Contact strip is wound on a plastic reel, and this is the drum in its middle. The strip is 27 mm wide, weighs up to 10 kg, and must not be stored tighter than 120 mm diameter. The reel is wound out to 600 mm, and every millimetre on the drum costs strip.

The drum stands between a flat ABS flange and a flat ABS ring, 34 mm apart, both glued on. A 25 mm spindle passes through the middle without touching the drum, because the flanges centre the reel. The drive holds one flange against up to 6 N m from the pull of the strip's paper. Ten reels a year, used indoors.

A drum between two flat sheets is a short length of pipe, so I saw it from ABS pipe. It then glues to the ABS flange and ring with one solvent cement, and ten a year need no tooling.

The outside is 140 mm. That is 20 mm above the strip's limit, yet takes only (140/600)² = 5% of the wound area. The length is 34 mm, sawn square, because both ends are glue faces.

A 5 mm wall gives each end 2,120 mm² to glue. The full 6 N m acts at 67.5 mm radius as 89 N, or 0.04 MPa on the joint. The 130 mm bore leaves the spindle well clear. No holes or steps are needed.

CAD program (FreeCAD, mm):

```python
"""Reel core."""

import FreeCAD as App
import Part
from FreeCAD import Vector

DISC_T = 5
REEL_CORE = 140
REEL_GAP = 39


def coil(d, wire, length):
    return Part.makeCylinder(d / 2, length).cut(Part.makeCylinder(d / 2 - wire, length))


core = coil(REEL_CORE, 5, REEL_GAP - DISC_T)

result = core
Part.show(result)
```
